One of two side plates of a pipe robot's wheel arm; this one carries the wheel's motor drive. x runs from the pivot to the wheel.

- x 0: pivot bush, 20 mm outside.
- x 174: cross axle with a 16 mm spigot, bolted up tight. Springs push the arm here.
- x 355: drive housing with a 50 mm nose and eight M4 screws on a 60 mm circle. Two M5 screws at x 306, ±14 mm, hold a support for it.
- Motor cable: two M4 clips at x 141 and 207, and ties at x 108 and 240, ±22 mm.
- A bar crosses 42 mm above the cross axle, 25 mm to each side of it, tilted by 9.5°.
- Thickness: 8.4 mm at most, beside the pivot's bracket.
- At the wheel: 4,000 N in the plate's plane, 1,100 N sideways, 121 N m of torque.
- Wet. Sixty a year.

The sideways load picks the steel. At the cross axle it bends the plate flat by 1,100 N × 181 mm = 199 N m. With 8 mm thickness and 54 mm left beside the spigot hole, that is 346 MPa. The load in the plane and the drive's torque add 4,000 N × 181 mm + 121 N m = 845 N m on edge, another 131 MPa. Structural steel S355 would yield, and the plate cannot be thicker. Tempered 42CrMo4 yields only above 650 MPa.

I laser cut the outline from tempered plate, then bore the three fits in one clamping so that pivot, cross axle and wheel stay parallel. Bare, this steel would rust in the wet, so the finished plate is chemically nickel plated; I cut the fits and threads larger by the layer.

The plate is 70 mm wide with round ends. Tilted by 9.5°, its edge stays 2 mm under the bar. At the wheel end the screw holes leave only 2.7 mm to the edge and to the nose's bore, the thinnest places. Each screw there takes 121 / (8 × 0.030) = 504 N from the torque.

The clip holes are tapped, and the tie holes are plain 4.5 mm.

The model, in OpenSCAD:

```openscad
// Drive plate.

$fn = 96;

ARM_L = 355;
PLATE_W = 70;
PLATE_T = 8;
PLATE_TIE_HOLES = [for (x = [108, 240], y = [-22, 22]) [x, y]];
BUSH_D = 20;
STRUT_AT = 174;  // along the arm
CABLE_CLIPS = [[STRUT_AT - 33, 0], [STRUT_AT + 33, 0]];  // on the drive plate's outer face, on both sides of the spring
TIE_SPIGOT = 16;
RING_BOLTS = 8;
SADDLE_BOLTS = [[-49, -14], [-49, 14]];
NOSE_D = 50;
NECK_BOLT_R = 30;
// ISO 273 medium
CLEAR_4 = 4.5;
CLEAR_5 = 5.5;

function polar(r, angle) = [r * cos(angle), r * sin(angle)];

function circle_of(r, count, start = 0) =
    [for (k = [0 : count - 1]) polar(r, start + 360 * k / count)];

module drill(places, d) {
    for (p = places)
        translate(p) circle(d = d);
}

linear_extrude(PLATE_T)
    difference() {
        hull()
            drill([[0, 0], [ARM_L, 0]], PLATE_W);
        drill([[0, 0]], BUSH_D);
        drill([[STRUT_AT, 0]], TIE_SPIGOT);
        drill(PLATE_TIE_HOLES, CLEAR_4);  // for cable ties
        drill(CABLE_CLIPS, 4);
        translate([ARM_L, 0]) {
            circle(d = NOSE_D);
            drill(circle_of(NECK_BOLT_R, RING_BOLTS), CLEAR_4);
            drill(SADDLE_BOLTS, CLEAR_5);
        }
    }
```
